A cabinet door held shut by magnets needs a pull that one hand can grasp and that takes 20 N. It stands on the flat front of a hollow door stile with two 3.4 mm holes, 48 mm above and below mid-height, through which M3 screws come from inside and reach 6.2 mm beyond the face; an O-ring of 3.5 mm inside diameter and 1 mm cord must fit round each screw, because the air inside the stile is to stay apart from the room's. The handle may stand out 85 mm at most, it is wiped with detergent and 70% ethanol, and the yearly need is 1,000.

A bow bent from one 8 mm rod gives a round grip and both feet without a joint. It stands out 35 mm in all, well inside the 85 mm allowed, and leaves 27 mm behind the grip and 88 mm between the legs for the fingers.

I use stainless 304 with a black coating, so a scratch in the coating doesn't rust under wet wiping. Even if the grip is taken as a plain beam on its two legs, 20 N in the middle gives 20 x 96 / 4 = 480 N·mm, or about 10 MPa in the rod.

The bends have a 10 mm radius on the rod's centre line, which leaves 21 mm of each leg straight. The M3 holes, drilled 12 mm deep, therefore end before the bend. Each foot has a seat 5.6 mm across and 0.8 mm deep, which squeezes the 1 mm O-ring by 0.2 mm when the foot is drawn down onto the stile. Beyond the seat, the screw still has 5.4 mm of thread.

The part in FreeCAD (millimetres):

```python
"""Handle."""

import math

import FreeCAD as App
import Part
from FreeCAD import Vector

HANDLE_ROD, HANDLE_PITCH, HANDLE_OUT, HANDLE_R = 8, 96, 31, 10
HANDLE_THREAD = 10
RING_SEAT = 5.6
RING_SEAT_D = 0.8

half = HANDLE_PITCH / 2
bend_y = -HANDLE_OUT + HANDLE_R
bend_z = half - HANDLE_R
d = HANDLE_R * math.sqrt(0.5)

p1 = Vector(0, 0, -half)
p2 = Vector(0, bend_y, -half)
p3 = Vector(0, -HANDLE_OUT, -bend_z)
p4 = Vector(0, -HANDLE_OUT, bend_z)
p5 = Vector(0, bend_y, half)
p6 = Vector(0, 0, half)

path = Part.Wire([
    Part.LineSegment(p1, p2).toShape(),
    Part.Arc(p2, Vector(0, bend_y - d, -bend_z - d), p3).toShape(),
    Part.LineSegment(p3, p4).toShape(),
    Part.Arc(p4, Vector(0, bend_y - d, bend_z + d), p5).toShape(),
    Part.LineSegment(p5, p6).toShape(),
])
profile = Part.Wire([Part.makeCircle(HANDLE_ROD / 2, p1, Vector(0, -1, 0))])
handle = path.makePipeShell([profile], True, False)

inward = Vector(0, -1, 0)
for z in (-half, half):
    end = Vector(0, 0, z)
    handle = handle.cut(Part.makeCylinder(RING_SEAT / 2, RING_SEAT_D, end, inward))
    handle = handle.cut(Part.makeCylinder(3 / 2, HANDLE_THREAD, end, inward))  # M3
    handle = handle.cut(Part.makeCylinder(2.5 / 2, HANDLE_THREAD + 2, end, inward))

result = handle
Part.show(result)
```
